Seal for the outlet of a drone's pesticide tank.
- It lies between the end of a plastic spout, a flat rim from 31.6 to 35.6 mm in diameter, and a flat flange of 35.8 mm.
- A union nut draws the two together by hand. Beyond its thread, a plain bore of 36.3 mm surrounds the flange and the nearest 1 mm of the seal.
- A 16 mm strainer passes through the middle.
- Inside pressure is about 0.05 bar, from the liquid's height and the tank's vent.
- The joint is opened for cleaning after a day's work and must seal again each time.
- One per aircraft, 1,000 a year.

At 0.05 bar the seal needs little pressure but plenty of give, because plastic faces closed by hand are never quite flat or parallel. Silicone is soft, recovers after each opening and tolerates the washing. A plain ring cut from sheet with a steel-rule die does the job.

The ring is 3 mm thick. Squeezed by 0.5 mm, it gives up a sixth of its height, which takes up uneven faces without much effort at the nut.

Its outside is 36.4 mm, so the nut's plain bore grips it lightly and keeps it centred. The whole 2 mm rim stays covered.

The inside is 26.4 mm. That clears the strainer by 5 mm all round and makes the ring 5 mm wide, so it is easy to handle with gloves.

CAD program (CadQuery, mm):

```python
"""Outlet gasket."""

import cadquery as cq

OUTLET_D = 40
GASKET_T = 3
LIP_STEP = 2.1

d = OUTLET_D - 2 * LIP_STEP + 0.6
wall = 5

result = cq.Workplane("XY").circle(d / 2).circle(d / 2 - wall).extrude(GASKET_T)
```
